A scrubbing roller is built on an aluminium tube, 45 mm outside and 40 in bore. At its undriven end this part closes the tube and holds a sealed 8 × 22 × 7 bearing. The bearing's outer face must stand 2 mm outside the tube's end, where a shoulder of the fixed axle meets it; the axle's tip reaches 6 mm into the tube. A 4 × 12 cross pin, let in from one side of the tube 11 mm from its end, secures the part. The roller turns at 800 rpm in dirty water, and this end carries about 20 N. One roller per machine makes 2,000 a year.

Twenty newtons is little, and water is the real enemy, so I turn the plug from acetal rod, which doesn't corrode against the aluminium tube.

The body is 40.08 mm in diameter, a light press in the 40 mm bore, with a chamfer to start it. A collar 45 mm across and 2 mm thick stops against the tube's end and puts the bearing's face where the axle needs it. The bearing seat is 21.9 mm in diameter and 7 deep, tight because the plastic gives.

Behind the bearing, an 18 mm recess ends 9 mm inside the tube, 3 mm beyond the axle's tip. From there the plug is solid for 7 mm. That wall keeps water out of the tube and gives the cross pin its hole.

The model, in build123d:

```python
"""Idle plug."""

from build123d import *

CORE_D = 45
CORE_BORE = 40
PLUG_PIN = (4, 12, 11)
LOW = (Align.CENTER, Align.CENTER, Align.MIN)


def profile(*points):
    """A polygon; a third number rounds that corner."""
    with BuildSketch(mode=Mode.PRIVATE) as shape:
        add(Face(Wire.make_polygon([p[:2] for p in points])))
        for x, y, *radius in points:
            if radius and radius[0]:
                fillet(shape.vertices().sort_by_distance((x, y, 0))[0], radius[0])
    return shape.sketch


def rounds(plane, points, d, start, end, mode=Mode.ADD):
    with Locations(*[plane.location * Pos(x, y, start) for x, y in points]):
        Cylinder(d / 2, end - start, align=LOW, mode=mode)


def holes(plane, points, d, start, end):
    rounds(plane, points, d, start, end, Mode.SUBTRACT)


def spun(*points, at=(0, 0), mode=Mode.ADD):
    """Revolves a profile of (radius, height) about an upright axis."""
    return revolve(Pos(*at) * (Plane.XZ * profile(*points)), Axis((*at, 0), (0, 0, 1)), mode=mode)


SIDE = Plane.YZ
PLUG_R = CORE_BORE / 2 + 0.04
IDLE_PLUG = [(CORE_D / 2, -2), (CORE_D / 2, 0), (PLUG_R, 0), (PLUG_R, 15), (PLUG_R - 1, 16)]
IDLE_BORE = [(9, 9), (9, 5), (10.95, 5), (10.95, -1.6), (11.4, -2)]  # for a bearing 608


def plug_pin_holes(*plugs):
    d, length, place = PLUG_PIN
    holes(SIDE, [(0, z + place) for z in plugs], d, CORE_D / 2 - length - 0.5, CORE_D / 2)


with BuildPart() as plug:
    spun(*IDLE_PLUG, (0, IDLE_PLUG[-1][1]), (0, IDLE_BORE[0][1]), *IDLE_BORE)
    plug_pin_holes(0)

result = plug.part
```
